First sheet of a 54 mm stator pack for a two-phase stepper motor. The other 107 sheets share its outline.

- The others lock together by half-sheared pegs, 2 mm across and 0.25 mm high, at four places on the centre lines, 26 mm from the axis. This sheet must take the next one's pegs, yet part from the pack before it.
- Rotor: 33.8 mm across, 50 teeth, air gap 0.1 mm. The stator's bore is honed once the pack is stacked.
- Winding: eight coils, wound by a needle from the bore with 0.56 mm wire. A coil side is 3.1 mm deep and 3.6 mm wide, with about 1 mm of insulation round it.
- End caps: 56.4 mm square.
- Four M3 tie screws pass at 24 and 16 mm from the centre lines, a quarter turn apart.
- M4 mounting screws, through 5 mm holes on a 47.14 mm square, need free corners.
- Needed: 5,000 a year.

Where the other sheets have a peg and a pit, this one has four plain 2 mm holes. The next sheet's pegs sink 0.25 mm into its 0.5 mm thickness, nothing stands out of its outer face, and nothing holds it to the pack before. In the other sheets' die that takes only a deeper punch stroke, so stamping gives it at almost no extra cost.

The outline follows the motor. Eight poles, 5.4 mm wide, carry six teeth each at the rotor's pitch of 7.2°, parted by grooves 1.35 mm wide and, once the bore is honed, 0.8 mm deep. The bore is stamped at 33.94 mm, in this sheet and the others alike, which leaves 0.03 mm a side to hone away to 34 mm. Stamped at 34 mm and honed by as much, it would widen the air gap to 0.13 mm. The winding slots reach from 18.6 to 24.2 mm, which holds the coils and their insulation, and open to the bore by 1.8 mm for the needle. A yoke of 4 mm remains outside them on the flat sides. The corners are cut back to 19 mm from the centre lines for the mounting screws.

The model, in build123d:

```python
"""Stator end lamination."""

import math
from build123d import *

FRAME = 56.4
RELIEF, RELIEF_R, RELIEF_EDGE_R = 19, 4.5, 1.5  # corners relieved for the mounting screws
TIE_X = 24
TIE_Y = 16
M3_CLEAR = 3.4
SHEET = 0.5
LOCKS, LOCK_PEG_D, LOCK_PEG_H = 4, 2, 0.25  # half-sheared pegs, which the die presses into the pits of the sheet below
STATOR_LOCK_R, ROTOR_LOCK_R = 26, 11.5
POLES, POLE_TEETH, POLE_W = 8, 6, 5.4
BORE, SHOE, YOKE = 34, 18.6, 24.2  # shoe and yoke: from the axis to the slot's flats
HONING_STOCK = 0.03  # a side, left in the stamped bore; BORE is the honed size
SLOT_MOUTH, SLOT_R = 1.8, 1.2
GROOVE_W, GROOVE_H = 1.35, 0.8
ROTOR_TEETH = 50
HANG = (Align.CENTER, Align.CENTER, Align.MAX)


def row(count, pitch):
    return [(k - (count - 1) / 2) * pitch for k in range(count)]


def turned(x, y, degrees):
    c, s = math.cos(math.radians(degrees)), math.sin(math.radians(degrees))
    return x * c - y * s, x * s + y * c


TIE_HOLES = [turned(TIE_X, TIE_Y, 90 * k) for k in range(4)]
STATOR_LOCKS, ROTOR_LOCKS = [[turned(r, 0, 360 / LOCKS * k) for k in range(LOCKS)] for r in (STATOR_LOCK_R, ROTOR_LOCK_R)]


def body_outline():
    """The motor's section behind the flange."""
    with BuildSketch() as outline:
        Rectangle(FRAME, FRAME)
        with GridLocations(FRAME, FRAME, 2, 2):
            RectangleRounded(FRAME - 2 * RELIEF, FRAME - 2 * RELIEF, RELIEF_R, mode=Mode.SUBTRACT)
        fillet([v for v in outline.vertices() if max(abs(v.X), abs(v.Y)) > FRAME / 2 - 0.01], RELIEF_EDGE_R)
    return outline.sketch


def slot_outline(inset, corner_r, mouth=0):
    """The winding slot between the poles at 0 and 45 degrees, less a lining; mouth opens it to the bore."""
    half = 180 / POLES
    side = [(SHOE + inset, POLE_W / 2 + inset), (YOKE - inset, POLE_W / 2 + inset)]
    lower = [turned(u, v, -half) for u, v in side]
    inner, outer = (SHOE + inset) / math.cos(math.radians(half)), (YOKE - inset) / math.cos(math.radians(half))
    with BuildSketch() as outline:
        Polygon((inner, 0), *lower, (outer, 0), *[(x, -y) for x, y in reversed(lower)], align=None)
        fillet([v for v in outline.vertices() if v.X > inner + 0.5 or abs(v.Y) > 0.5], corner_r)
        if mouth:
            with Locations((BORE / 2 - 1, 0)):
                Rectangle(inner + 2 - BORE / 2, mouth, align=(Align.MIN, Align.CENTER))
    return outline.sketch.rotate(Axis.Z, half)


def stator_bore(stock=0):
    """The bore with the grooves between the pole teeth, which have the rotor's pitch."""
    with BuildSketch() as bore:
        Circle(BORE / 2 - stock)
        for pole in range(POLES):
            angles = row(POLE_TEETH - 1, 360 / ROTOR_TEETH)
            with Locations(*[Rot(0, 0, pole * 360 / POLES + angle) * Pos(BORE / 2 - GROOVE_H / 2, 0) for angle in angles]):
                SlotOverall(3 * GROOVE_H, GROOVE_W)
    return bore.sketch


def stator_outline():
    with BuildSketch() as outline:
        add(body_outline())
        add(stator_bore(HONING_STOCK), mode=Mode.SUBTRACT)
        with PolarLocations(0, POLES):
            add(slot_outline(0, SLOT_R, SLOT_MOUTH), mode=Mode.SUBTRACT)
        with Locations(*TIE_HOLES):
            Circle(M3_CLEAR / 2, mode=Mode.SUBTRACT)
    return outline.sketch


outline = stator_outline()
locks = STATOR_LOCKS
pierced = True

with BuildPart() as sheet:
    extrude(outline, SHEET)
    with Locations(*[(x, y, SHEET) for x, y in locks]):
        Cylinder(LOCK_PEG_D / 2, SHEET if pierced else LOCK_PEG_H, align=HANG, mode=Mode.SUBTRACT)
    if not pierced:
        with Locations(*locks):
            Cylinder(LOCK_PEG_D / 2, LOCK_PEG_H, align=HANG)

result = sheet.part
```
